- The front frame of a robot's portrait touchscreen, with a sensor bar over the picture.
- Origin: the picture's centre on the glass's front face; x to the right as seen from the front, y up, depths to the rear, in mm.
- Panel: 292.2 × 495.6 × 10.6, with a picture of 268 × 476.
- Touch glass: 280 × 492 × 3, on 1.1 foam tape, with a flat tail up to 44 wide at its upper edge.
- Rear tray: its face lies 18.5 deep; tapping screws 2.9 at x = ±70, y = -251.5 and 255.
- Sensors at y = 276: a depth camera at x = -45 (body 66 × 16 × 8, three lenses, tilted 25° down) and a face camera at x = 32 (lens 16). Microphones of 9.7 at x = ±97. A 10 mm light sensor at (64, 270).
- Camera fixings: tapping screws 2.2 at y = 303, x = -67 and -23 (the depth camera's mount), and at y = 276, x = 12 and 52 (the face camera's board). Camera windows, 1 thick and centred on the cameras' places: 77.4 × 34.4 with corners of 12.7, and a disc of 27.4.
- Load: 50 N on the glass. Storage down to -20 °C.
- Matt black; 150 a year.

The frame has steps and pockets on both faces, and 150 a year is few for a mould of this size. It is cut from ABS plate in two set-ups and painted.

- It is 299 wide, about 586 high and 18.5 thick. The panel's pocket, 293.2 wide, leaves side walls of 2.9.
- From the front, a pocket 282 × 495 and 4.1 deep takes tape and glass flush. The window is 270 × 478, 1 mm outside the picture all round.
- Between glass and panel stays a ledge 1.8 thick. The panel lies behind it and backs it when the glass is pressed.
- The glass has 3 mm of play lengthways. Cooled by 40 °C, ABS shrinks about 1.5 mm more than glass over 492 mm, half of that play.
- A notch 50 wide at the top lets the tail through. Its corners of 4 leave about 47 where the tail turns back over the panel's upper end; a tail of 44 needs 46 there, as the glass can shift 1 to each side. A notch only as wide as the tail would leave about 41.
- The bar is pocketed 6.5 deep from behind, which leaves 12 of the plate, with deeper seats for each sensor. Two recesses in front, 4 deep, take the camera windows.

The model, in build123d:

```python
"""Bezel. Its z points out of the glass, so depths are negative."""

from build123d import *

TAPPING_PILOT = {2.2: 1.7, 2.9: 2.3}  # tapping screws in ABS
FOAM_GAP = 2
BEZEL_W = 299
BEZEL_OUTLINE = [(BEZEL_W / 2, -260, 12), (BEZEL_W / 2, 288, 80), (121, 331, 18), (82, 311, 40)]  # corners: x, y, radius
BEZEL_R = 3
POCKET_R = 3
PICTURE, PANEL = (268, 476), (292.2, 495.6, 10.6)  # standard 21.5-inch module
PANEL_PLAY = (1, 3)
GLASS, GLASS_T, PICTURE_MARGIN = (280, 492), 3, 1
GLASS_PLAY, GLASS_TAPE, LEDGE_T = (2, 3), 1.1, 1.8  # the glass floats on foam tape; from 20 down to -20 C the bezel takes half of the play
TAIL_W, TAIL_NOTCH = 50, 18  # the way for the touch glass's flat tail, at its upper edge: between its corners a tail of 44 can shift with the glass
BAR_Y = 276
DEPTH_WINDOW_X = -45
DEPTH_WINDOW = (78, 35, 13)
LENS_X = 32
LENS_D = 28
LIGHT_AT = (64, 270)
MIC_X = 97
WINDOW_SINK = 4
BAR_POCKET, BAR_POCKET_Y, BAR_FLOOR, SENSOR_SEAT, SENSOR_BORE, LIGHT_HOLE, MIC_HOLE = (216, 46, 10), 285, -12, -3.5, 10.4, 8.2, 4
DEPTH_PITCH = 44
FACE_PITCH = 40
DEPTH_POCKET = (72, 28, 4, (DEPTH_WINDOW_X, 282))
DEPTH_SLOT = (64, 16, 6, (DEPTH_WINDOW_X, 277))
MOUNT_SCREW_Y = 303
FACE_LENS_D = 16
TRAY_SCREWS = [(x, y) for y in (-251.5, 255) for x in (-70, 70)]
LEDGE_Z = -GLASS_T - GLASS_TAPE
PANEL_FACE = LEDGE_Z - LEDGE_T
PANEL_BACK = PANEL_FACE - PANEL[2]
SCREEN_TRAY_Z = PANEL_BACK - FOAM_GAP  # the bezel's back face


def holes(d, points):
    with BuildSketch() as sketch:
        with Locations(*points):
            Circle(d / 2)
    return sketch.sketch


def oblong(width, height, radius, at=(0, 0)):
    with BuildSketch() as sketch:
        with Locations(at):
            RectangleRounded(width, height, radius)
    return sketch.sketch


def rounded(corners):
    """A sketch through corners (x, y, radius)."""
    clockwise = sum((b[0] - a[0]) * (b[1] + a[1]) for a, b in zip(corners, corners[1:] + corners[:1])) > 0
    with BuildSketch() as sketch:
        Polygon(*[c[:2] for c in (corners[::-1] if clockwise else corners)], align=None)
        for x, y, radius in corners:
            if radius:
                fillet(sketch.vertices().sort_by_distance((x, y, 0))[0], radius)
    return sketch.sketch


def both_sides(corners):
    """Corners on +x, followed back by their mirror images."""
    return corners + [(-x, y, r) for x, y, r in corners[::-1] if x]


def bezel_outline():
    return rounded(both_sides(BEZEL_OUTLINE))


MOUNT_SCREWS = [(DEPTH_WINDOW_X + side * DEPTH_PITCH / 2, MOUNT_SCREW_Y) for side in (-1, 1)]
MICS = [(-MIC_X, BAR_Y), (MIC_X, BAR_Y)]
FACE_SCREWS = [(LENS_X + x, BAR_Y) for x in (-FACE_PITCH / 2, FACE_PITCH / 2)]
BEZEL_PILOTS = [(TAPPING_PILOT[2.9], TRAY_SCREWS, SCREEN_TRAY_Z, 9), (TAPPING_PILOT[2.2], MOUNT_SCREWS + FACE_SCREWS, BAR_FLOOR, 6)]  # size, places, top, depth
PANEL_ROOM = (PANEL[0] + PANEL_PLAY[0]) / 2, -PANEL[1] / 2, PANEL[1] / 2 + PANEL_PLAY[1]  # half width, lower and upper end
WINDOW = PICTURE[0] + 2 * PICTURE_MARGIN, PICTURE[1] + 2 * PICTURE_MARGIN, POCKET_R
GLASS_POCKET = GLASS[0] + GLASS_PLAY[0], GLASS[1] + GLASS_PLAY[1], POCKET_R


def bezel_recesses():
    return {"depth window": oblong(*DEPTH_WINDOW, (DEPTH_WINDOW_X, BAR_Y)), "lens window": holes(LENS_D, [(LENS_X, BAR_Y)])}


def bezel_pockets():
    """What is cut from behind, and how far."""
    return {"sensor bar": (oblong(*BAR_POCKET, (0, BAR_POCKET_Y)), BAR_FLOOR), "depth camera": (oblong(*DEPTH_POCKET), PANEL_FACE), "its lenses": (oblong(*DEPTH_SLOT), SENSOR_SEAT),
            "face camera's lens": (holes(FACE_LENS_D + 1, [(LENS_X, BAR_Y)]), SENSOR_SEAT), "sensor's seat": (holes(SENSOR_BORE, [*MICS, LIGHT_AT]), SENSOR_SEAT),
            "way for the glass's tail": (oblong(TAIL_W, TAIL_NOTCH, 4, (0, PANEL_ROOM[2] - 0.5 - TAIL_NOTCH / 2)), SENSOR_SEAT)}


half, low, high = PANEL_ROOM
with BuildPart() as bezel:
    extrude(bezel_outline(), amount=SCREEN_TRAY_Z, dir=(0, 0, 1))
    fillet(bezel.faces().sort_by(Axis.Z)[-1].edges(), BEZEL_R)
    with BuildSketch():
        RectangleRounded(*GLASS_POCKET)
    extrude(amount=LEDGE_Z, mode=Mode.SUBTRACT)
    with BuildSketch():
        add(list(bezel_recesses().values()))
    extrude(amount=-WINDOW_SINK, mode=Mode.SUBTRACT)
    with BuildSketch():
        RectangleRounded(*WINDOW)
        add([holes(LIGHT_HOLE, [LIGHT_AT]), holes(MIC_HOLE, MICS)])
    extrude(amount=SCREEN_TRAY_Z, mode=Mode.SUBTRACT)
    with BuildSketch(Plane.XY.offset(PANEL_FACE)), Locations((0, (low + high) / 2)):
        Rectangle(2 * half, high - low)
        with GridLocations(2 * (half - POCKET_R), high - low, 2, 2):
            Circle(POCKET_R)  # reliefs for the panel's corners
    extrude(amount=SCREEN_TRAY_Z, mode=Mode.SUBTRACT)
    for shape, floor in bezel_pockets().values():
        with BuildSketch(Plane.XY.offset(floor)):
            add(shape)
        extrude(amount=SCREEN_TRAY_Z, mode=Mode.SUBTRACT)
    for d, points, top, depth in BEZEL_PILOTS:
        with Locations(*[(x, y, top) for x, y in points]):
            Hole(d / 2, depth)

result = bezel.part
```
